A fork on a robot's pan shaft that carries its tilting head. 200 a year.

Datum: tilt axis over pan axis; x left.
- Shaft: 22 mm, flat 10 aft of its axis, entering 18 from the seat at -94.
- Servo: body 20 × 40.4, reaching 10.1 above the axis; ears seat at x = 17.5, M4 at ±5, heights 14.65 and -34.85. A bearing saddle takes M3 at ±13.7, heights -18 and -27.
- Far bearing, 16 × 5, outer face at x = -25; the anvil that backs its inner ring needs a 13 mm way. M5 stop screw 16 above it.
- Cover, inside 61 × 44, crown radius 22: M3 at x = ±18 front and rear, height -85; one M3 per flank at x = ±25, height -59, 5 forward on the left, 5 aft on the right.
- Load: 60 N sideways at the axis.

Bearing seat, servo seat and shaft bore have to agree, so I mill the fork from one piece of 6061 and not from bent sheet. The foot is 50 × 34 × 18, as deep as the shaft enters, and an M5 set screw from behind bears on the flat.

The right leg is 6 thick: 5 for the bearing and a 1 mm lip behind it. It also takes the sideways push, and 60 × 76 / 204 = 22 MPa at its root is low. The left leg is 5 thick, with a window that clears the servo by 0.4 all round.

Below the servo that leg thickens out to x = 25, which gives the flank screw its seat. Inner corners have a radius of 6.5, so a stout cutter reaches through the 34 mm depth. The tops are rounded to 21 and clear the cover by 1.

The model, in CadQuery:

```python
"""Yoke. About the tilt axis."""

import cadquery as cq

TOP_Z = 761
TOP_T = 4
TOP = TOP_Z + TOP_T
STUB_D = 22
STUB_LOW = 55
TILT_Z = 917
SIDE_SCREW, SIDE_PAD = (5, -59), 42  # one screw in each flank of the neck
YOKE_Z = TOP + STUB_LOW + 3
YOKE_FOOT, YOKE_CROWN = (50, 34, 18), 21
SERVO_LEG, IDLER_LEG = (12.5, 17.5), (-25, -19)
SERVO = (40.4, 20)
SERVO_AXIS = 10.1
SERVO_SCREWS = [(y, z) for y in (-5, 5) for z in (14.65, -34.85)]
TILT_BEARING, TILT_EYE = (5, 16, 5, 8.5), 13  # 625
SADDLE_SCREWS = [(y, z) for y in (-13.7, 13.7) for z in (-18, -27)]
TILT_STOP_R = 16
COVER_SCREW_X = 18
COVER_THREAD = 7
PITCH = {3: 0.5, 4: 0.7, 5: 0.8, 6: 1.0, 8: 1.25}
LEAD_IN, PRESS = 0.5, 0.01
DOWN = (0, 0, -1)
AFT = (0, 1, 0)
RIGHT = (-1, 0, 0)


def facing(point, way):
    """A place whose z points that way: a screw's head lies on that side."""
    return cq.Plane(origin=point, normal=way)


def tapped(d, depth):
    """A blind tapped hole downward from z = 0; the tap drill goes two pitches further."""
    core, further = round(d - PITCH[d], 1), depth + 2 * PITCH[d]
    profile = [(0, 0), (d, 0), (d, -depth), (core, -depth), (core, -further), (0, -further - 0.18 * core)]
    return (
        cq.Workplane("XZ")
        .polyline([(x / 2, z) for x, z in profile])
        .close()
        .revolve(360, (0, 0), (0, 1))
        .val()
    )


def lead_in(d):
    """The chamfer at the mouth of a bore that runs downward from z = 0."""
    return cq.Solid.makeCone(d / 2 + LEAD_IN, d / 2 - 0.1, LEAD_IN + 0.1, dir=cq.Vector(*DOWN))


def drilled(body, place, d, depth):
    """The body with a plain hole drilled at a place."""
    return body.copyWorkplane(cq.Workplane(place)).hole(d, depth)


TILT_SEAT = TILT_BEARING[1] - PRESS / 2

(width, depth, tall), low = YOKE_FOOT, YOKE_Z - TILT_Z
leg_top = YOKE_CROWN + 1  # trimmed by the crown

yoke = (
    cq.Workplane("XZ")
    .polyline([
        (-width / 2, low),
        (width / 2, low),
        (width / 2, low + SIDE_PAD),  # pad for the cover's side screw
        (SERVO_LEG[1], low + SIDE_PAD),
        (SERVO_LEG[1], leg_top),
        (SERVO_LEG[0], leg_top),
        (SERVO_LEG[0], low + tall),
        (IDLER_LEG[1], low + tall),
        (IDLER_LEG[1], leg_top),
        (IDLER_LEG[0], leg_top),
    ])
    .close()
    .extrude(depth / 2, both=True)
    .edges("|Y")
    .filter(lambda e: e.Center().z < low + SIDE_PAD + 1 and abs(e.Center().x) < width / 2 - 1)
    .fillet(6.5)
)

# rounded to fit the neck's crown
crown = (
    cq.Workplane("YZ")
    .center(0, depth / 2)
    .rect(2 * depth, depth)
    .extrude(width, both=True)
    .cut(cq.Workplane("YZ").circle(YOKE_CROWN).extrude(width, both=True))
)
yoke = yoke.cut(crown)

# servo leg
servo_leg = cq.Workplane("YZ", origin=(SERVO_LEG[0], 0, 0))
leg_t = SERVO_LEG[1] - SERVO_LEG[0]
servo_window = (
    servo_leg.center(0, SERVO_AXIS - SERVO[0] / 2)
    .rect(SERVO[1] + 0.8, SERVO[0] + 0.8)
    .extrude(leg_t)
    .edges("|X")
    .fillet(1.8)
)
yoke = (
    yoke.cut(servo_window)
    .cut(cq.Workplane("YZ", origin=(SERVO_LEG[0], 0, 0)).pushPoints(SERVO_SCREWS).circle(2).extrude(leg_t))
    .cut(cq.Workplane("YZ", origin=(SERVO_LEG[0], 0, 0)).pushPoints(SADDLE_SCREWS).circle(1.5).extrude(leg_t))
)

# idler leg
idler_t = IDLER_LEG[1] - IDLER_LEG[0]
eye = facing((IDLER_LEG[0], 0, 0), RIGHT)
yoke = (
    yoke.copyWorkplane(cq.Workplane(eye))
    .cboreHole(TILT_EYE, TILT_SEAT, TILT_BEARING[2], idler_t)
    .cut(cq.Workplane(obj=lead_in(TILT_BEARING[1]).moved(eye.location)))
)
yoke = drilled(yoke, facing((IDLER_LEG[0], 0, TILT_STOP_R), RIGHT), 5, idler_t)

# foot
socket = facing((0, 0, low), DOWN)
yoke = drilled(yoke, socket, STUB_D, tall + 4)
yoke = yoke.cut(cq.Workplane(obj=lead_in(STUB_D).moved(socket.location)))
yoke = drilled(yoke, facing((0, depth / 2, low + tall / 2), AFT), 5, depth / 2)  # set screw

for x in (-COVER_SCREW_X, COVER_SCREW_X):
    for y in (-1, 1):
        place = facing((x, y * depth / 2, low + tall / 2), (0, y, 0))
        yoke = yoke.cut(cq.Workplane(obj=tapped(3, COVER_THREAD).moved(place.location)))

for side in (1, -1):
    place = facing((side * width / 2, -side * SIDE_SCREW[0], SIDE_SCREW[1]), (side, 0, 0))
    yoke = drilled(yoke, place, 3, width / 2)

result = yoke
```
